A bell crank turns the pull of a gripper's piston rod into the sideways travel of one finger. With the pivot, a 3.97 mm shaft across an 11 mm slot, as origin and x toward the rear, a 3 mm pin moves along y -13 from x -1.7 to 4.0 and pushes with up to 124 N when this finger alone meets the part, while the finger's 4.5 mm socket, 4 mm deep with its mouth at x -10.8, moves between y -2.65 and 2.65 and resists with 138 N. A fixed plate lies ahead of x -5.5, with a window 6.6 mm high for the finger arm; the opposite lever shares the pin in a 5 mm slot of the rod, so each may use only its own half there. Parts run greased, and 40,000 a year are wanted.

The part joins a round arm, a ball and an offset blade, which would take several milling set-ups. I mould it in 420 metal powder, harden it, and grind only pivot hole, ball tip and fork.

The finger arm is 12.5 mm long and ends in a 4.46 mm ball, which can tilt and slide in the socket. It tapers from 5.8 to 3.4 mm. Bosses make the hub 10.7 mm wide, leaving 0.3 mm in the slot.

The other arm thins to a 2.2 mm blade, 0.1 mm off the middle plane, so the same lever turned over fits beside it. Its open 3.05 mm slot follows the pin as the distance changes from 13.0 to 13.6 mm; its tines bend most in the slot's round end, 1.72 mm from the pin's push, where they are 1.75 mm wide: 124 × 1.72/1.12 = 190 MPa, little for hardened 420. The arms stand 95° apart: at 90° the fork would hit the fixed plate when open, and now it clears by about 0.6 mm.

The part in build123d (millimetres):

```python
"""Lever. A bell crank about z: the ball arm along -x, the fork near -y. stock: left for grinding."""

from math import radians, tan
from build123d import *

POINT = 140  # carbide drill
EDGE = 0.3  # edge break and lead-in
SLOT_W = 11
SOCKET_D = 4.5
PIVOT_D = 4
ARM_L, ARM_D, ARM_ROOT, NECK_D, NECK_AT = 12.5, 5.8, 5, 3.4, 10.5
TIP_D, TIP_FLAT = SOCKET_D - 0.04, 1.7
HUB_D, HUB_W, BOSS_D, BOSS_W = 8, 6, 6.5, SLOT_W - 0.3
FORK_LEAD, FORK_L, FORK_W, FORK_T, FORK_LIFT = 5, 15.2, 6.2, 2.2, 0.1
FORK_ROOT, FORK_SLOT, FORK_SLOT_FROM, FORK_R = 6, 3.05, 12.6, 0.6
DRAFT, GATE_FLAT = 1, 0.15
SIDES = (1, -1)


def turned(profile, plane=Plane.XY):
    """The solid that (radius, height) points sweep about the plane's normal."""
    with BuildPart() as solid:
        with BuildSketch(Plane(plane.origin, plane.x_dir, -plane.y_dir)):
            Polygon(*profile, align=None)
        revolve(axis=Axis(plane.origin, plane.z_dir))
    return solid.part


def hole(at, inward, *steps, point=POINT, lead=EDGE):
    """The room of a countersunk hole of (diameter, depth) steps that ends in a drill's point."""
    radius = steps[0][0] / 2
    profile, top = [(0, 0), (radius + lead, 0)] if lead else [(0, 0)], lead
    for diameter, depth in steps:
        radius = diameter / 2
        profile += [(radius, top), (radius, depth)]
        top = depth
    return turned(profile + [(0, top + radius / tan(radians(point / 2)))], Plane(at, z_dir=inward))


stock = 0.0

tip_r = TIP_D / 2 + stock
fork = Plane.XY.rotated((0, 0, FORK_LEAD - 90))
with BuildPart() as lever:
    # ball arm
    with BuildSketch():
        with Locations((-ARM_L, 0)):
            Circle(tip_r)
        Polygon((0, 0), (0, ARM_D / 2), (-ARM_ROOT, ARM_D / 2), (-NECK_AT, NECK_D / 2), (-ARM_L, NECK_D / 2), (-ARM_L, 0), align=None)
        Rectangle(ARM_L + TIP_FLAT, ARM_D, align=(Align.MAX, Align.MIN), mode=Mode.INTERSECT)
    revolve(axis=Axis.X)
    # hub and thrust bosses
    Cylinder(HUB_D / 2, HUB_W)
    split(bisect_by=Plane.XZ.offset(GATE_FLAT - HUB_D / 2))
    for side in SIDES:
        with BuildSketch(Plane((0, 0, side * HUB_W / 2), z_dir=(0, 0, side))):
            Circle(BOSS_D / 2)
        extrude(amount=(BOSS_W - HUB_W) / 2, taper=DRAFT)
    # inner arm: full thickness at the root, half where it laps its mate
    with BuildSketch(fork):
        Rectangle(FORK_ROOT, FORK_W, align=(Align.MIN, Align.CENTER))
    extrude(amount=FORK_LIFT + FORK_T, both=True)
    with BuildSketch(fork.offset(FORK_LIFT)) as blade:
        Rectangle(FORK_L, FORK_W, align=(Align.MIN, Align.CENTER))
        with Locations((FORK_SLOT_FROM, 0)):
            Circle(FORK_SLOT / 2, mode=Mode.SUBTRACT)
            Rectangle(FORK_L, FORK_SLOT - 2 * stock, align=(Align.MIN, Align.CENTER), mode=Mode.SUBTRACT)
        fillet(blade.vertices().group_by(Axis.X)[-1], FORK_R)
    extrude(amount=FORK_T)
    fillet(lever.edges().sort_by_distance(fork.from_local_coords((FORK_ROOT, 0, FORK_LIFT)))[0], 2 * FORK_R)
    for side in SIDES:
        add(hole((0, 0, side * BOSS_W / 2), (0, 0, -side), (PIVOT_D - 2 * stock, BOSS_W / 2), lead=EDGE + stock), mode=Mode.SUBTRACT)

result = lever.part
```
